The underside of a rope hoist is open and needs a cover that a fitter on a ladder can take off to change the rope. Datum: the drum's axis; the hoist's front is forward.

- The frame's two side plates are eight-sided, 300 mm long and 276 high with 55 mm corners. Their outer faces are 230 mm apart.
- The cover runs from axis height at the rear, where an upper cover meets it, round underneath to the lower front corner.
- Rear frame bar, bare aluminium and earthed: M4 threads 15 mm below the axis, 55 mm to each side.
- The hoist's plastic end caps overlap the cover by 18 mm. Their inside stands 3.3 mm outside the frame at the rim and tapers to 2.3 mm at the side plates' outer faces. Their M4 screws pass through it 106 mm to each side: underneath at 80 mm before and behind the axis, and at the rear 60 mm below it.
- An M16 mains gland enters from below, 55 mm behind the axis and 43 toward the electrics.

No load but the cable. 200 a year.

A single bent sheet follows the frame: down the rear and its lower slope, across the bottom and up the front slope, with three 45° bends. It is 230 mm wide, flush with the side plates. At those faces the end caps leave only 2.3 mm. With 0.07 mm of powder on each side, 2 mm sheet would have 0.16 mm of play there, less than bends vary; the sheet is therefore 1.5 mm DC01, which leaves 0.66 mm. The upper cover lies under the same caps, so its designer is asked for 1.5 mm sheet too. Bends have a 3 mm inside radius.

Two screws at the rear hold it while the end caps are off. The mains cable is clamped in this steel sheet, and the powder coat alone would insulate it from the earthed frame: each of these two screws has a toothed M4 washer under its head, which cuts through the coat and earths the cover. Off the frame the cover has no earth, so the mains is unplugged before these screws come out. Six of the caps' own screws pass through 5.5 mm holes, a millimetre wider than M4 needs, which absorbs bending errors. The gland hole is 16.4 mm, for a locknut inside.

Laser cutting and bending need no tool of their own at this volume. The sheet is too limp to tumble, and the laser leaves its edges sharp. That won't do for a cover handled on a ladder: before bending, the flat blank goes through a brush deburring machine, both faces, until all edges and holes are broken by about 0.3 mm. Fitters should still wear gloves.

CAD program (build123d, mm):

```python
"""Bottom hood, drawn upside down: the origin is on the drum's axis, midway between the side plates; x points forward, y down and z away from the electrics.
The flat blank is brush deburred before bending; the edge break of about 0.3 isn't drawn."""

from math import pi, sqrt, tan
from build123d import *

CLEAR = {3: 3.4, 4: 4.5, 5: 5.5, 6: 6.6, 8: 9, 10: 11, 12: 13.5, 16: 18}
GLAND_M = 16
FRAME_X, FRAME_Y, FRAME_CUT, FRAME_T, FRAME_IN = 150, 138, 55, 20, 95
FRAME_OUT, FRAME_FLAT = FRAME_IN + FRAME_T, FRAME_Y - FRAME_CUT
REAR_BAR_H = 60
MAINS_IN = (-55, 43)
HOOD_T, HOOD_R, HOOD_SCREWS = 1.5, 3, (-55, 55)  # the end caps leave 2.3 for the sheet, its paint and its bending errors
COVER_SCREW_Z = 106
NX = (-1, 0, 0)
PY = (0, 1, 0)
PZ = (0, 0, 1)
DOWN = (Align.CENTER, Align.CENTER, Align.MAX)
CUT = Mode.SUBTRACT


def spot(x, y, z, out=PZ):
    """A place on a face, looking out of it: a screw stands there, a hole goes in there."""
    return Location(Plane((x, y, z), z_dir=out))


def outline(*corners):
    """A closed sketch through (x, y) or (x, y, corner radius)."""
    with BuildSketch() as sketch:
        with BuildLine():
            Polyline(*[c[:2] for c in corners], close=True)
        make_face()
        for x, y, r in (c for c in corners if len(c) > 2):
            fillet(sketch.vertices().sort_by_distance((x, y, 0))[0], r)
    face = sketch.face()
    return face if face.normal_at().Z > 0 else -face


def holes(d, depth, places):
    with Locations(*places):
        Cylinder(d / 2, depth, align=DOWN, mode=CUT)


COVER_SCREWS = [(x, side * FRAME_Y, (0, side, 0)) for side in (-1, 1) for x in (-80, 80)] + [(-FRAME_X, y, NX) for y in (-60, 60)]
HOOD_SPOTS = [spot(-FRAME_X - HOOD_T, REAR_BAR_H / 4, z, NX) for z in HOOD_SCREWS]


def hood_line(grow):
    """Seam, two corners at the rear, one at the front and the lip, this far outside the frame."""
    shift = grow * tan(pi / 8)
    x, y, a, b = FRAME_X + grow, FRAME_Y + grow, FRAME_X - FRAME_CUT + shift, FRAME_FLAT + shift
    lip = (FRAME_X - 2 + grow * sqrt(0.5), FRAME_FLAT + 2 + grow * sqrt(0.5))
    return [(-x, 0.5), (-x, b, HOOD_R + grow), (-a, y, HOOD_R + grow), (a, y, HOOD_R + grow), lip]


def make_hood():
    with BuildPart() as part:
        extrude(outline(*hood_line(0), *hood_line(HOOD_T)[::-1]), FRAME_OUT, both=True)
        holes(CLEAR[4], HOOD_T, HOOD_SPOTS)
        holes(CLEAR[5], HOOD_T, [spot(x, y, side * COVER_SCREW_Z, out) * Pos(0, 0, HOOD_T) for x, y, out in COVER_SCREWS if y > 0 for side in (-1, 1)])
    return part.part


with BuildPart() as part:
    add(make_hood())
    holes(GLAND_M + 0.4, HOOD_T, [spot(MAINS_IN[0], FRAME_Y + HOOD_T, -MAINS_IN[1], PY)])

result = part.part
```
